A drone of up to 59 kg lands on two tubular skids, and each of their four ends needs a soft foot that also shuts the tube. The tube is 20 mm outside; measured from its end, the next fitting on it begins 165 mm in, has a 13 mm radius about the tube's axis, and must stay off the ground. A hard landing puts 290 N on each foot, on tiles, gravel or wet concrete with detergent, and the foot must stay on without tools or fasteners, yet be easy to replace; 800 are needed a year.

Rubber takes the landing and also grips the tube. EPDM stands weather and detergent, and is pressed in a shut mould.

The boot is a closed sleeve 170 mm long. Its bore is 19.6 mm, 0.4 under the tube, over the innermost 57 mm and the 20 mm at the mouth, so it stretches on and stays by its own grip over 77 mm. Between these it is 20.4 mm and slides freely, since a grip over all 163 mm would make the boot hard to replace; soapy water helps it on and off. The shut end is 7 mm thick and covers the tube's rim.

Only two heads, each 20 mm long, meet the ground: one at the shut end and one at the mouth. At 32 mm across they hold the tube's axis 16 mm up, so the fittings clear flat ground by 3 mm before the rubber squashes, and they leave about 6 mm of rubber under the tube. Six shallow flutes divide the end head into ribs. Behind it the sleeve tapers from 29 to 25 mm, which saves rubber and makes it easier to stretch over the tube. How far the end head squashes under 290 N has to be tested.

A head at the end alone does not keep the fittings off the ground. The tube is phenolic laminate of about 7 GPa with a 14 mm bore, and that head stands some 160 mm beyond the fitting, so 290 N on it alone bends the tube by 290 x 160³ / (3 x 7000 x 5970) = 9.5 mm, 6.5 mm more than the clearance; even the 145 N of the standing drone bends it by 4.7 mm. So the boot reaches to 2 mm from the fitting, and the head at its mouth takes the load there. Its middle is 12 mm from the fitting, where 290 N bends the tube by less than 0.01 mm.

This second head has no flutes. In EPDM of 60 Shore A, about 4 MPa, its squash d follows from 290 = 4/3 x 20 x 4/6 x d x √(32 d), which gives about 2 mm and leaves the fittings 1 mm off the ground. That is an estimate: the squash under 290 N must be tested too, and stay below 3 mm. The second head and the longer sleeve bring the rubber to about 46 cm³ a boot, twice that of a short boot with one head.

The model, in build123d:

```python
"""Skid boot."""

from build123d import *

LEAD_IN = 0.5
GEAR_D = 20
BOOT_D, BOOT_NECK, BOOT_TAIL, BOOT_L, BOOT_HEAD, BOOT_END, BOOT_RIBS = 32, 29, 25, 170, 20, 7, 6  # its mouth stays 2 short of the next fitting
BOOT_FLUTE, BOOT_FLUTE_R, BOOT_FLUTE_FROM = 4.4, 14, 32
BOOT_GRIP = 57  # so far from its end the tube is gripped, and again in the second head
UP = (Align.CENTER, Align.CENTER, Align.MIN)
CUT = Mode.SUBTRACT


def outline(points, corner=0, plane=Plane.XY):
    with BuildSketch(plane) as sketch:
        with BuildLine():
            Polyline(*points, close=True)
        make_face()
        if corner:
            fillet(sketch.vertices(), corner)
    return sketch.sketch


def revolved(profile):
    """A solid about z from its half section, (radius, z)."""
    with BuildPart() as part:
        revolve(outline(profile, plane=Plane.XZ), Axis.Z)
    return part.part


def seat(d, depth):
    """A bore down from z = 0, with its lead-in."""
    return revolved([(0, 0), (d / 2 + LEAD_IN, 0), (d / 2, -LEAD_IN), (d / 2, -depth), (0, -depth)])


def boot_body():
    """The closed end lies on z = 0, with a ribbed head; a plain one at the mouth takes the load beside the fitting."""
    r, second = BOOT_D / 2, BOOT_L - BOOT_HEAD
    with BuildPart() as body:
        add(revolved([(0, 0), (r - 3, 0), (r, 3), (r, BOOT_HEAD - 2), (BOOT_NECK / 2, BOOT_HEAD), (BOOT_TAIL / 2, BOOT_END + BOOT_GRIP), (BOOT_TAIL / 2, BOOT_L), (0, BOOT_L)]))
        with PolarLocations(r + 1, BOOT_RIBS):
            Cylinder(BOOT_FLUTE / 2, BOOT_HEAD, align=UP, mode=CUT)
        with Locations((0, 0, BOOT_FLUTE_FROM)), PolarLocations(BOOT_FLUTE_R, BOOT_RIBS):
            Cylinder(BOOT_FLUTE / 2, BOOT_L, align=UP, mode=CUT)
        add(revolved([(0, second - 5), (r - 5, second - 5), (r, second), (r, BOOT_L), (0, BOOT_L)]))
    return body.part


with BuildPart() as boot:
    add(boot_body())
    with Locations((0, 0, BOOT_L)):
        add(seat(GEAR_D - 0.4, BOOT_L - BOOT_END), mode=CUT)
    with Locations((0, 0, BOOT_END + BOOT_GRIP)):  # eased between the two grips, so that a hand can still replace it
        Cylinder((GEAR_D + 0.4) / 2, BOOT_L - BOOT_HEAD - BOOT_END - BOOT_GRIP, align=UP, mode=CUT)

result = boot.part
```
